Design the lid for the clean-out opening at each end of a hydraulic tank. The opening is 180 mm across. Round it lies a flat welded ring, 250 mm outside and 15 mm thick, that can be tapped. A flat NBR gasket, 2 mm thick and of the same outline as the ring, goes between and is to be squeezed to about 1.7 mm.

The tank holds oil to above the opening; allow 0.3 bar inside. The machine is a demolition robot, so the lid is shaken all day, and it is opened perhaps once a year. Sixty are needed each year.

Leakage between the bolts is the real risk here, not strength. Eight M10 bolts on a 215 mm circle stand 82 mm apart, and a 6 mm plate stays flat enough over that distance to squeeze the gasket evenly. The bolt circle runs down the middle of the 35 mm wide gasket, so rubber seals on both sides of every hole.

The pressure hardly matters: 1.24 x 0.03 MPa x (107.5 / 6)² = 12 MPa. Mild steel S235 is therefore ample.

The lid is a plain disc of 250 mm, flush with the ring. It is cut with its 11 mm holes in one go and needs no machining, since the soft gasket takes up the plate's surface. The evenly spaced holes let it go on in any of eight positions and at either end of the tank.

The part in CadQuery (millimetres):

```python
"""Tank cover."""

import cadquery as cq

CLEAR = {3: 3.4, 5: 5.5, 8: 9, 10: 11, 12: 13.5, 16: 17.5, 20: 22}  # ISO 273 clearance holes
CLEAN_OUT_D = 250
CLEAN_OUT_PCD = 215
TANK_COVER_T = 6

t = TANK_COVER_T
bolt_hole = CLEAR[10]

result = (
    cq.Workplane("XY")
    .circle(CLEAN_OUT_D / 2)
    .extrude(t)
    .faces(">Z")
    .workplane()
    .polarArray(CLEAN_OUT_PCD / 2, 22.5, 360, 8)
    .hole(bolt_hole)
)
```
